At the tail of a quadcopter, a holder keeps the receiver's antenna tube and up to two video antennas pointing up and aft.

Datum: midway between the two rear posts, on the deck, x aft, y sideways, z up, in mm.

- The posts are 5 in diameter, at y = ±12.5, and 23 tall between the deck and a plate above. The holder goes on before that plate.
- The antenna tube is 3 in diameter and leans 33° aft. Its axis passes through the datum.
- Video antenna stems are 3.5 to 4 in diameter, with cables leaving from below. They share the same lean.
- All antennas push in by hand, stay in through 8 g flight, and give way in a crash without breaking.
- Outdoors, in sun and wet.
- 1,500 a year.

It has to grip by stretching and bend in a crash, so it is moulded in TPU and needs no screws.

Two sleeves, 17.5 mm tall, slide down the posts. Their bores are 4.9 mm on 5 mm posts, with a flared lead-in at the bottom. Between them a wall leaning at 33° ties everything together, with a cheek and a fin at each side.

The tube is gripped 0.15 mm tight between a strap in front and saddles above and below it. This open arrangement lets two mould halves form the leaning hole without a long, thin pin.

A socket stands on each side, 8.5 mm from the middle. Its bore is 3.2 mm and it is slit 1.2 mm wide behind, so it springs open onto stems of 3.5 to 4 mm. The bore flares above and below its waist, so cores can draw straight up and down, and the cable leaves through the lower flare.

CAD program (FreeCAD, mm):

```python
"""Antenna mount. Two sleeves (POST_D, POST_H) slide down the rear posts, here called standoffs; between them a leaning wall carries the tube's boss and two sockets.

x, y and z start at the datum. So do n, square to the lean (aft and down), and l, up along it.
"""

import math
import FreeCAD as App
import Part
from FreeCAD import Vector

TAIL_POST = (76.5, 12.5)  # only y is used: here the posts stand at x = 0
STANDOFF_D = 5  # knurled, drawn plain
DRAFT = 1
LEAN = 33
POST_GRIP, TUBE_GRIP = 0.1, 0.15  # how much the bores are under the standoff and the tube, so that both go in by hand
POST_D, POST_H, POST_LEAD = 8.6, 17.5, 0.4
POST_WINDOW = (5, 12.5, 1)  # from, to, back
CHEEK_Y = (8.2, 10.6, 12.6)  # inside ahead of the wall, inside behind it, outside
FIN_TIP = 10.8  # n
WALL_N, WALL_L = (2.9, 4.5), 14.4
FIN_HEEL = 8  # x
SOCKET_Y, SOCKET_D = 8.5, 8.6
SOCKET_L, SOCKET_ROUND = (11.5, 20.3), 1
SOCKET_BORE, SOCKET_SLIT = 3.2, 1.2  # slit behind, it springs onto a video antenna's stem of 3.5 to 4
SOCKET_WAIST = 17  # l: above it the bore flares forward, below it aft, for cores that draw up and down
BOSS_D, BOSS_L = 6, (6, 19.5)
STRAP_Z = (9, 12.8)  # the tube is gripped between a strap in front and a saddle above and below it
FLARE, SHUT_OFF = 2, 4  # degrees: of a saddle's flanks, and where one core closes on another
TUBE_D = 3

LEANING = App.Placement(Vector(0, 0, 0), App.Rotation(Vector(0, 1, 0), LEAN))


def leaning(n, l):
    """A place on the lean, as x and z."""
    place = LEANING.multVec(Vector(n, 0, l))
    return (place.x, place.z)


def leaned(shape):
    """A shape drawn in n, y and l, put on the lean."""
    return shape.transformed(LEANING.toMatrix())


def across(corners, y0, y1):
    """An outline in x and z, drawn out from y0 to y1. A corner may bring its own radius."""
    points = [Vector(c[0], y0, c[1]) for c in corners]
    solid = Part.Face(Part.makePolygon(points + points[:1])).extrude(Vector(0, y1 - y0, 0))
    for x, z, *own in corners:
        if own and own[0]:
            edges = [e for e in solid.Edges if all(math.hypot(v.X - x, v.Z - z) < 1e-4 for v in e.Vertexes)]
            solid = solid.makeFillet(own[0], edges)
    return solid


def wedge(start, end, low, high, y=0):
    """An upright block, symmetric about y, whose half width runs from start to end, each a place and a half width."""
    (x0, w0), (x1, w1) = start, end
    points = [Vector(x0, y - w0, low), Vector(x1, y - w1, low), Vector(x1, y + w1, low), Vector(x0, y + w0, low)]
    return Part.Face(Part.makePolygon(points + points[:1])).extrude(Vector(0, 0, high - low))


def post_windows():
    low, high, back = POST_WINDOW
    slope = POST_D * math.tan(math.radians(DRAFT))
    profile = [(back - POST_D, low - slope), (back, low), (back, high), (back - POST_D, high + slope)]
    return across(profile, -TAIL_POST[1] - POST_D, TAIL_POST[1] + POST_D)


def saddle(y, d, way, low, high):
    """A bar along the lean, half round on one side, whose flanks run on forward (way -1) or aft (1)."""
    reach = 5 * POST_D
    wide = d / 2 + reach * math.tan(math.radians(FLARE))
    points = [Vector(0, y + d / 2, low), Vector(way * reach, y + wide, low),
              Vector(way * reach, y - wide, low), Vector(0, y - d / 2, low)]
    round_side = Part.Arc(points[-1], Vector(-way * d / 2, y, low), points[0]).toShape()
    section = Part.Face(Part.Wire(Part.makePolygon(points).Edges + [round_side]))
    return leaned(section.extrude(Vector(0, 0, high - low)))


def socket_cores(y):
    """The room in a socket, and above and below it: a part that opens upward, and one that opens downward and lets the cable out."""
    reach, slope = 2 * POST_H, math.tan(math.radians(SHUT_OFF))
    x, z = leaning(0, SOCKET_WAIST)
    waist = [(x + reach * slope, z - reach), (x - reach * slope, z + reach)]
    ahead, behind = leaning(-SOCKET_BORE, SOCKET_L[0])[0], leaning(SOCKET_BORE, SOCKET_L[1])[0]
    cores = []
    for way, back in ((1, behind), (-1, ahead)):
        side = across([*waist, (back + reach * slope / 2, z + reach), (back - reach * slope / 2, z - reach)], y - POST_D, y + POST_D)
        cores.append(saddle(y, SOCKET_BORE, -way, -2 * reach, 2 * reach).common(side))
    return cores


def tube_cores():
    """The room for the tube: open forward in the saddles, and aft behind the strap."""
    (low, high), reach = STRAP_Z, 2 * POST_D
    x, slope = leaning(0, sum(BOSS_L) / 2)[0], math.tan(math.radians(SHUT_OFF))
    band = across([(x - reach, low + reach * slope), (x + reach, low - reach * slope),
                   (x + reach, high + reach * slope), (x - reach, high - reach * slope)], -BOSS_D, BOSS_D)
    ahead = saddle(0, TUBE_D - TUBE_GRIP, -1, *BOSS_L)
    behind = saddle(0, TUBE_D - TUBE_GRIP, 1, 0, reach + BOSS_L[1])
    return [ahead.cut(band), behind.common(band)]


def post_cores():
    r = (STANDOFF_D - POST_GRIP) / 2
    pins = []
    for side in (-1, 1):
        base = Vector(0, side * TAIL_POST[1], 0)
        pins.append(Part.makeCylinder(r, POST_H, base).fuse(Part.makeCone(r + POST_LEAD, r, POST_LEAD, base)))
    return pins


low, high = SOCKET_L
rim = high - SOCKET_ROUND
ahead, behind, outside = CHEEK_Y
slope = 20 * math.tan(math.radians(DRAFT))
up = LEANING.Rotation.multVec(Vector(0, 0, 1))
gusset = [(0, 0), leaning(WALL_N[1], WALL_N[1] * math.tan(math.radians(LEAN))), leaning(WALL_N[1], WALL_L), leaning(0, WALL_L), leaning(0, rim),
          ((rim - POST_H * up.z) / up.x, POST_H), (0, POST_H)]
fin = [(POST_D / 2, 0, 0), (FIN_HEEL, 0, 2), (*leaning(FIN_TIP, WALL_L), 1), (*leaning(WALL_N[0], WALL_L), 0)]

parts = []
for side in (-1, 1):
    socket = Part.makeCylinder(SOCKET_D / 2, high - low, Vector(0, side * SOCKET_Y, low))
    top = [e for e in socket.Edges if e.CenterOfMass.z > high - 1e-3]
    parts.append(leaned(socket.makeFillet(SOCKET_ROUND, top)))
parts.append(leaned(Part.makeCylinder(BOSS_D / 2, BOSS_L[1] - BOSS_L[0], Vector(0, 0, BOSS_L[0]))))
parts.append(leaned(wedge((0, BOSS_D / 2), (WALL_N[0], BOSS_D / 2 + WALL_N[0] * math.tan(math.radians(FLARE))), BOSS_L[0], low)))
parts.append(across([leaning(n, l) for n, l in ((WALL_N[0], 0), (WALL_N[1], 0), (WALL_N[1], WALL_L), (0, WALL_L), (0, low), (WALL_N[0], low))], -behind, behind))
for side in (-1, 1):
    parts.append(across(gusset, side * ahead, side * outside))
    parts.append(across(fin, side * behind, side * outside))
mount = parts[0].fuse(parts[1:]).removeSplitter()
mount = mount.common(wedge((-20, outside + slope), (20, outside - slope), 0, 2 * POST_H))

posts = [Part.makeCylinder(POST_D / 2, POST_H, Vector(0, side * TAIL_POST[1], 0)) for side in (-1, 1)]
mount = mount.fuse(posts).removeSplitter()

slits = [leaned(wedge((0, SOCKET_SLIT / 2), (SOCKET_D, SOCKET_SLIT / 2 + SOCKET_D * math.tan(math.radians(FLARE))), WALL_L, high, side * SOCKET_Y))
         for side in (-1, 1)]
for room in (*slits, post_windows(), *post_cores(), *tube_cores(), *socket_cores(-SOCKET_Y), *socket_cores(SOCKET_Y)):
    mount = mount.cut(room)

result = mount.removeSplitter()
Part.show(result)
```
